Design the hub that fixes a motor's stator to its standing axle, inside a sealed wheel. Datum: the stator's mid-plane, z along the axle toward the wheel's outer face.

- Axle: seat 24.06 mm, ending at a 30 mm collar at z = −8. A key 8 mm wide stands 3 mm out of it, with 12 mm of straight flank.
- Stator: bore 80 mm, from z = −14 to 14.
- Brake: seats at z = −23, centred on an 84 mm spigot, three M4 threads on a 68 mm circle.
- Encoder reader: on the face at z = 14, two M3, 18 mm apart, 31 mm off the axis.
- A turning boss, 54 mm across, reaches z = −22.
- Leads leave the axle sideways at z = −15 through a 9 mm hole, on the side opposite the key. They go to the windings, the brake and the reader.

Peak torque 30 N m, either way. The stator must run true: the air gap is 0.5 mm. We build 120 a year.

With a 0.5 mm air gap, the stator's seat must be true to the axle's bore. I turn both in one chucking from 6061-T6, which also leads the windings' heat into the axle.

The bore is 24 mm, a 0.06 mm press on the seat, and the hub stops against the collar. A broached keyway takes the torque: 30 N m at 12 mm radius is 2.5 kN on 3 × 12 mm of flank, or 69 MPa.

From the brake's side I turn a recess 60 mm wide, down to z = −8. It clears the 54 mm boss by 3 mm all round and gives the leads room to leave the axle. One of four 10 mm holes lets them through to the reader, and a notch 26 mm wide in the lip lets them out to the windings, under the brake.

The lip is 84 mm across and 9 mm long. It centres the brake and shoulders the stator. The stator is glued to its seat, which I turn 0.05 mm under the bore: 30 N m at 40 mm radius is 750 N on 7000 mm², or 0.11 MPa, which is little for a retaining compound. The brake's screws pass through from the far face, with sunk heads.

The model, in build123d:

```python
"""Stator carrier."""

from build123d import *

CLEAR = {3: 3.4, 4: 4.5, 5: 5.5, 6: 6.6, 8: 9}  # clearance holes, ISO 273 medium
PITCH = {3: 0.5, 4: 0.7, 5: 0.8, 6: 1, 8: 1.25}
CORE = {3: 2.5, 4: 3.3, 5: 4.2, 6: 5, 8: 6.8}  # tap drills
LEAD_IN = 0.5
STATOR_BORE = 80
STACK = 28
AXLE_SEAT = 24
SLIP = 0.05
KEY_W = 8
KEY_WAY = 3.3
HUB_Z, HUB_RECESS, HUB_LIP, HUB_HOLES = -8, 60, (84, 9), (48, 10, 4)  # holes: circle, size, count
LEAD_NOTCH = (26, 7)  # in the lip: the leads pass under the brake
BRAKE_PCD = 68
BRAKE_COUNTERBORE = (8, 4.5)
BRAKE_SEAT = -STACK / 2 - HUB_LIP[1]
READER_AT = 31
READER_SCREWS = 18
READER_THREAD = 9
MAX = (Align.CENTER, Align.CENTER, Align.MAX)
CUT = Mode.SUBTRACT


def turned(points, angles):
    """The points turned about z by each angle."""
    return [tuple(round(v, 3) for v in Vector(p).rotate(Axis.Z, a))[:2] for a in angles for p in points]


def tap_hole(size, depth):
    """A blind thread at the open locations, with its drilled run-out."""
    Cylinder(size / 2, depth, align=MAX, mode=CUT)
    Cylinder(CORE[size] / 2, depth + 2 * PITCH[size], align=MAX, mode=CUT)


WIRE_HOLES = turned([(HUB_HOLES[0] / 2, 0)], range(45, 360, 360 // HUB_HOLES[2]))
BRAKE_HOLES = turned([(BRAKE_PCD / 2, 0)], range(0, 360, 120))
READER_HOLES = [(-READER_AT, s * READER_SCREWS / 2) for s in (-1, 1)]


def lathed(*points):
    """A solid of revolution about z from (radius, z) corners."""
    with BuildPart() as body:
        with BuildSketch(Plane.XZ):
            with BuildLine():
                Polyline(*points, close=True)
            make_face()
        revolve(axis=Axis.Z)
    return body.part


def carrier_outside():
    r, lip = (STATOR_BORE - SLIP) / 2, HUB_LIP[0] / 2
    return [(r - LEAD_IN, STACK / 2), (r, STACK / 2 - LEAD_IN), (r, -STACK / 2), (lip, -STACK / 2), (lip, BRAKE_SEAT)]


def carrier_inside():
    r = AXLE_SEAT / 2
    return [(HUB_RECESS / 2, BRAKE_SEAT), (HUB_RECESS / 2, HUB_Z), (r + LEAD_IN, HUB_Z), (r, HUB_Z + LEAD_IN), (r, STACK / 2)]


blank = lathed(*carrier_outside(), *carrier_inside())
with BuildPart() as carrier:
    add(blank)
    Box(AXLE_SEAT / 2 + KEY_WAY, KEY_W, STACK, align=(Align.MIN, Align.CENTER, Align.CENTER), mode=CUT)
    with Locations(*WIRE_HOLES):
        Hole(HUB_HOLES[1] / 2)
    with Locations(*[(x, y, STACK / 2) for x, y in READER_HOLES]):
        tap_hole(3, READER_THREAD)
    with Locations(*[(x, y, STACK / 2) for x, y in BRAKE_HOLES]):
        CounterBoreHole(CLEAR[4] / 2, BRAKE_COUNTERBORE[0] / 2, BRAKE_COUNTERBORE[1])
    with Locations((0, 0, BRAKE_SEAT)):
        Box(HUB_LIP[0], *LEAD_NOTCH, align=(Align.MAX, Align.CENTER, Align.MIN), mode=CUT)

result = carrier.part
```
